On the front end of a hollow spindle, threaded M8 x 0.5, a stack of bearing inner rings and spacers has to be drawn tight with 1 N m. The same part carries the drum's front cap. Measured forward from the last inner ring's front face: that ring is 9 mm across, and the plate turning round it is flush with it. The spindle's thread ends at 3. The cap has a 20 mm recess that opens at 1 and has its floor at 3.6; an M1.6 set screw comes through its side at 2.6 to hold it. A hand may lean on the cap with 100 N. Four hundred are wanted each year.

Two jobs meet here: clamping a 9 mm ring without touching the plate that spins round it, and giving the cap a broad seat. I turn one stepped nut from 7075. Its nose is 9 mm across and 0.6 long, so it presses on the inner ring only and holds the rim 0.6 clear of the moving plate.

The rim is 19.97 mm across, a slip fit in the cap's recess, and runs from 0.6 to 3.6, so the set screw lands on plain metal. The cap then needs no fixing of its own on the spindle.

1 N m on an 8 mm thread gives about 1000/(0.2 x 8) = 625 N. Over the 3 mm of engaged thread that is a light load for aluminium. The thread goes right through, as the leads leave by the spindle's mouth. Two 2 mm holes at radius 7 take a pin spanner and leave the rim whole for the cap. Nose, rim and thread are cut in one chucking, so the nose bears square.

CAD program (OpenSCAD, mm):

```openscad
// Spindle nut. Tapped right through. A pin spanner turns it to 1 N m, and its nose draws inner rings, hubs, shims and spacers tight.

$fn = 96;
eps = 0.01;

LEAD_IN = 0.3;
RING_GAP = 1;
BEARING_BORE = 8;
SLEEVE_D = 9;      // the nose, which bears on the inner ring
SLIP = 0.03;       // the rim's play in the cap's recess
CAP_T = 5.6;
OPENING_DEPTH = 3;
RECESS_D = 20;
RECESS_DEPTH = CAP_T - OPENING_DEPTH;
NUT_L = RING_GAP + RECESS_DEPTH;
NUT_NOSE_L = 0.6;
SPANNER_CIRCLE_R = 7;
SPANNER_HOLE_D = 2;

// Half of a round piece's section, from [diameter, z] corners, ready to revolve about z.
module section(corners) {
    polygon([for (c = corners) [c[0] / 2, c[1]]]);
}

rim = RECESS_D - SLIP;

difference() {
    rotate_extrude()
        section([
            [BEARING_BORE, 0],
            [SLEEVE_D, 0],
            [SLEEVE_D, NUT_NOSE_L],
            [rim, NUT_NOSE_L],
            [rim, NUT_L - LEAD_IN],
            [rim - 2 * LEAD_IN, NUT_L],
            [BEARING_BORE, NUT_L]
        ]);

    for (side = [-1, 1])
        translate([side * SPANNER_CIRCLE_R, 0, -eps])
            cylinder(d = SPANNER_HOLE_D, h = NUT_L + 2 * eps);
}
```
